This part fastens a 200 W servo motor to its machine and carries the shaft's front bearing; 10,000 are needed a year. With z measured rearwards from the mounting face, the machine offers a 60 mm square face with a 50 H7 hole for a 3 mm high pilot and four M5 screws at (±24.75, ±24.75), driven from behind with 4 kN each. The 35 x 11 mm bearing starts at z = 1, with a wave washer 1.7 mm high in front of it, and passes 315 N. At z = 8 the motor's frame begins: a 54 mm bore to be sealed by a 1 mm O-ring, four M3 screws at (±26, ±15) whose tips reach z = 2.9, and a 2 mm dowel at (11.5, -27) standing 3 mm forward. The shaft is 15 mm thick at the bearing.

Pilot, bearing and frame must share one axis, so a single piece carries all three. At this volume I die cast it in A380, then turn the pilot, bearing bore and frame spigot from at least 0.3 mm of stock.

The bearing bore runs 12.2 mm deep and leaves room for the washer against an 18.4 mm lip. The spigot is 53.96 mm across and 3.5 mm long, with the O-ring groove in it.

Arc pockets from both sides keep the casting's walls even. Ribs part them and tie the bearing ring to the rim. The corner ears are 6 mm thick where the screw heads sit. Their 5.5 mm holes give M5 screws 0.5 mm of play, since the pilot does the centring.

Under a bare M5 head, 4 kN gives 4000 / 26.5 mm² = 151 MPa. That is close to yield, so I advise washers. The M3 screws find 5.1 mm of thread, and the dowel has a 2.1 mm hole because it only sets the angle.

The model, in build123d:

```python
"""Front flange."""

import math
from build123d import *

SIDE = 60
NOTCH_AT, NOTCH_R, LOBE_R = 19.5, 5.25, 2  # corner notches, which let a key reach the mounting screws
CLEAR = 45  # a radius outside all corners
STOCK, DRAFT = 0.6, 1.5  # machining stock and outside draft of the die castings
CORE_DRAFT = 3
LEAD_IN = 0.4
FLANGE_T = 8
FRAME_FIT = 54
SPIGOT_L = 3.5
SPIGOT_PLAY = 0.04
GROOVE_AT = 0.8
GROOVE_W = 1.4
GROOVE_DEEP = 0.78
TIES = [(x, y) for x in (26, -26) for y in (15, -15)]
TIE_THREAD = 6.6
DOWEL_AT = (11.5, -27)
DOWEL_DEEP = 3.8
DOWEL_CLEAR = 2.1  # the spigot centres the flange, and the dowel only clocks it
MOUNT_PCD, MOUNT_HOLE, EAR_T, EAR_R = 70, 5.5, 6, 5.25
MOUNT_HOLES = [(x * MOUNT_PCD / 8**0.5, y * MOUNT_PCD / 8**0.5) for x in (1, -1) for y in (1, -1)]
PILOT_D, PILOT_H = 50, 3
POCKET_RADII, POCKET_RIB, POCKET_RIBS, POCKET_DEEP = (20.5, 23.5), 7, range(45, 360, 90), 2.8
EYE_D, EYE_DEEP, LIP_D = 22.4, 1, 18.4
BACK_POCKET_RADII, BACK_RIB, BACK_RIBS, BACK_FLOOR = (20.2, 23.4), 2.5, range(0, 360, 45), 3
FRONT_BEARING = (15, 35, 11)
Z_WASHER = -0.7


def half_section(points):
    """Half a turned section, from (radius, z) points; a third number rounds that corner."""
    with BuildSketch(Plane.XZ) as section:
        with BuildLine():
            Polyline(*[p[:2] for p in points], close=True)
        make_face()
        for r, z, rounding in [p for p in points if len(p) == 3]:
            fillet(section.vertices().sort_by_distance((r, z, 0))[0], rounding)
    return section.sketch


def spigot(fit, z, way):
    """A spigot for a bore of diameter fit, from its root at z to its tip, with the O-ring's groove and a lead-in."""
    r = (fit - SPIGOT_PLAY) / 2
    steps = [(0, 0), (0, GROOVE_AT), (GROOVE_DEEP, GROOVE_AT), (GROOVE_DEEP, GROOVE_AT + GROOVE_W), (0, GROOVE_AT + GROOVE_W),
             (0, SPIGOT_L - LEAD_IN), (LEAD_IN, SPIGOT_L)]
    return [(r - inward, z + way * along) for inward, along in steps]


def seat(d, mouth, floor):
    """A bore from its chamfered mouth to its floor."""
    return [(d / 2 + LEAD_IN, mouth), (d / 2, mouth + math.copysign(LEAD_IN, floor - mouth)), (d / 2, floor)]


def lean(depth, angle=CORE_DRAFT):
    return depth * math.tan(math.radians(angle))


def drafted(sketch, height, angle, rounding):
    """A level sketch drawn up or down by height, its walls leaning in by angle and its far edges rounded."""
    way = Vector(0, 0, math.copysign(1, height))
    with BuildPart() as body:
        extrude(sketch, amount=abs(height), dir=way)
    leaning = [s.draft(s.faces().filter_by(Plane.XY, reverse=True), Plane(sketch.center(), z_dir=way), angle) for s in body.solids()]
    return [s.fillet(rounding, s.faces().sort_by(Axis((0, 0, 0), way))[-1].edges()) for s in leaning]


def notched_square(z=0):
    """The housing's outline."""
    with BuildSketch(Plane.XY.offset(z)) as outline:
        Rectangle(SIDE, SIDE)
        with GridLocations(2 * SIDE, 2 * SIDE, 2, 2):
            RectangleRounded(2 * (SIDE - NOTCH_AT), 2 * (SIDE - NOTCH_AT), NOTCH_R, mode=Mode.SUBTRACT)
        fillet([v for v in outline.vertices() if max(abs(v.X), abs(v.Y)) > SIDE / 2 - 0.01 and min(abs(v.X), abs(v.Y)) > NOTCH_AT - 0.01], LOBE_R)
    return outline.sketch


def arc_pockets(z, radii, rib, angles, corner):
    """Pockets on a ring, parted by straight ribs at those angles."""
    with BuildSketch(Plane.XY.offset(z)) as pockets:
        Circle(radii[1])
        Circle(radii[0], mode=Mode.SUBTRACT)
        with Locations(*[Rot(0, 0, a) * Pos(sum(radii) / 2, 0) for a in angles]):
            Rectangle(10, rib, mode=Mode.SUBTRACT)
        fillet(pockets.vertices().filter_by(lambda v: abs(v.Y) > 0.01), corner)
    return pockets.sketch


FLANGE_FRONT = [(CLEAR, 0), (PILOT_D / 2, 0), (PILOT_D / 2, LEAD_IN - PILOT_H), (PILOT_D / 2 - LEAD_IN, -PILOT_H)]
FLANGE_EYE = [(EYE_D / 2, -PILOT_H), (EYE_D / 2, EYE_DEEP - PILOT_H), (LIP_D / 2, EYE_DEEP - PILOT_H)]
FLANGE_BORE = seat(FRONT_BEARING[1], FLANGE_T + SPIGOT_L, Z_WASHER) + [(LIP_D / 2, Z_WASHER)]
FLANGE_BACK = [(CLEAR, FLANGE_T)] + spigot(FRAME_FIT, FLANGE_T, 1)


def flange_casting():
    front, back, bore, lip = -PILOT_H - STOCK, FLANGE_T + SPIGOT_L + STOCK, FRONT_BEARING[1] / 2 - 0.3, LIP_D / 2 - STOCK
    pilot, ring = PILOT_D / 2 + STOCK, FRAME_FIT / 2 + STOCK
    with BuildPart() as casting:
        with BuildSketch(Plane.XY.offset(-STOCK)):
            RectangleRounded(SIDE, SIDE, EAR_R)
        extrude(amount=EAR_T + STOCK, taper=DRAFT)
        extrude(notched_square(-STOCK), amount=FLANGE_T + 2 * STOCK, taper=DRAFT)
        revolve(half_section([(0, front), (pilot - lean(PILOT_H), front), (pilot, -STOCK), (ring, FLANGE_T), (ring - lean(SPIGOT_L), back), (0, back)]), Axis.Z)
        revolve(half_section([(0, front), (lip + lean(PILOT_H), front), (lip, -STOCK), (lip + lean(STOCK), Z_WASHER + STOCK),
                              (bore - lean(back, 2.4), Z_WASHER + STOCK, 0.8), (bore, back), (0, back)]), Axis.Z, mode=Mode.SUBTRACT)
        add(drafted(arc_pockets(front, POCKET_RADII, POCKET_RIB, POCKET_RIBS, 0.8), POCKET_DEEP + STOCK, CORE_DRAFT + 1, 0.5), mode=Mode.SUBTRACT)
        add(drafted(arc_pockets(back, BACK_POCKET_RADII, BACK_RIB, BACK_RIBS, 1.4), BACK_FLOOR - back, CORE_DRAFT, 0.7), mode=Mode.SUBTRACT)
    return casting.part


with BuildPart() as flange:
    add(flange_casting())
    revolve(half_section(FLANGE_FRONT + FLANGE_EYE + FLANGE_BORE[::-1] + FLANGE_BACK[::-1]), Axis.Z, mode=Mode.INTERSECT)
    with Locations(*MOUNT_HOLES):
        Hole(MOUNT_HOLE / 2)
    with Locations(Plane.XY.offset(FLANGE_T)):
        with Locations(*TIES):
            Hole(1.5, TIE_THREAD)
        with Locations(DOWEL_AT):
            Hole(DOWEL_CLEAR / 2, DOWEL_DEEP)

result = flange.part
```
